This part holds the fixed end of a flexible conduit beside a robot's stand. From there the conduit rises in a free arch to the turning arm.

- It sits on the outer face of the stand's upper rail, a painted steel box section. The face is flat over 64 mm of height.
- The conduit runs upright there, with its centre 63.5 mm out from that face.
- It is held by a bought P-clip. The clip's foot is 15 mm wide and 2.4 mm thick, and takes an M6 x 12 screw. The conduit's centre lies 18.5 mm beyond the screw.
- Somebody may catch on the conduit: allow 300 N in any direction at its centre.
- One hand should be able to fit the clip, without holding a nut.

Needed: 300 a year, for a damp hall.

The clip's screw has to stand 63.5 - 18.5 = 45 mm out from the rail. A flat tab, welded on by its end, gets there without a bend. S235 suits the rail and its weld, and laser cutting gives the outline.

The tab is 60 x 36 mm with 3 mm corners. The corners leave 30 mm of the welded end straight, and this lies wholly on the rail's 64 mm flat. The hole is 15 mm from the free end.

Thickness follows from the thread. The screw reaches 12 - 2.4 = 9.6 mm past the clip's foot, so 9.53 mm plate, tapped M6 right through, uses all of it and needs no nut.

A sideways pull bends the tab at the weld: 300 x 63.5 = 19,050 N mm on 30 x 9.53² / 6 = 454 mm³ is 42 MPa.

The model, in build123d:

```python
"""Clip lug, drawn lying flat about its middle. The rail's face is at x = -30, x points out from it, and y points up once the lug is welded on."""

from collections import namedtuple
from build123d import *

Holes = namedtuple("Holes", "kind plane points d depth through", defaults=[False])


def facing(way, at):
    """A plane that looks along "+Z", "-Y" and so on. Points on it are given by the two other coordinates, in the order x, y, z."""
    normal = Vector(*[float(axis == way[1]) for axis in "XYZ"])
    return Plane(normal * at, x_dir=(0, 1, 0) if way[1] == "X" else (1, 0, 0), z_dir=normal * (1 if way[0] == "+" else -1))


def mouths(holes, lift=0):
    """The place of each hole's mouth, z out of the metal."""
    hand = 1 if sum(holes.plane.y_dir) > 0 else -1
    return [holes.plane.location * Pos(a, b * hand, lift) for a, b in holes.points]


CENTRE = [(0, 0)]
PITCH = {3: 0.5, 4: 0.7, 5: 0.8, 6: 1, 8: 1.25, 10: 1.5, 12: 1.75, 20: 2.5}
LEAD = 0.5  # lead-in chamfer of seats and shaft ends
CLIP_LUG = (60, 36)
CLIP_LUG_T = 9.53
CLIP_LUG_TAP = Holes("tap", facing("+Z", CLIP_LUG_T), [(15, 0)], 6, CLIP_LUG_T, True)


def oblong(length, width, radius, *points):
    with BuildSketch() as sketch:
        with Locations(*(points or CENTRE)):
            RectangleRounded(length, width, radius)
    return sketch.sketch


def chamfered(section):
    """A turned section as (radius, z), with its chamfers worked out."""
    corners, points = [Vector(c[0] / 2, c[1]) for c in section], []
    for k, corner in enumerate(corners):
        sides = (corners[k - 1], corners[(k + 1) % len(corners)])
        points += [corner + (side - corner).normalized() * section[k][2] for side in sides] if len(section[k]) > 2 else [corner]
    return [(p.X, p.Y) for p in points]


def turned(section, *holes):
    with BuildPart() as part:
        with BuildSketch(Plane.XZ):
            Polygon(*chamfered(section), align=None)
        revolve(axis=Axis.Z)
        cut(*holes)
    return part.part


def hole_section(h):
    point = lambda d, z: [(0, z - 0.18 * d), (d, z)]
    if h.kind == "sink":
        return [(0, -h.depth), (h.d, 0), (0, 0)]
    if h.kind == "bore":
        return [(0, -h.depth), (h.d, -h.depth), (h.d, -LEAD), (h.d + 2 * LEAD, 0), (0, 0)]
    if h.through or h.kind in ("seat", "recess"):
        floor = [(0, -h.depth)]
    elif h.kind in ("drill", "pin"):
        floor = point(h.d, -h.depth)[:1]
    else:
        core, beyond = pilot_of(h)
        floor = point(core, -h.depth - beyond) + [(core, -h.depth)]
    return floor + [(h.d, -h.depth), (h.d, 0), (0, 0)]


def pilot_of(h):
    """The drill that goes before a tap or a reamer, and how much deeper it goes."""
    return (round(h.d - PITCH[h.d] + 0.01, 1), 2 * PITCH[h.d]) if h.kind == "tap" else (h.d - 0.3, 1)


def cut(*sets):
    tools = [mouth * tool for holes in sets for tool in [turned(hole_section(holes))] for mouth in mouths(holes)]
    if tools:
        add(tools, mode=Mode.SUBTRACT)


blank = oblong(*CLIP_LUG, 3)
thickness = CLIP_LUG_T
openings = ()
holes = [CLIP_LUG_TAP]

with BuildPart() as part:
    with BuildSketch():
        add(blank)
        for opening in openings:
            add(opening, mode=Mode.SUBTRACT)
    extrude(amount=thickness)
    cut(*holes)

result = part.part
```
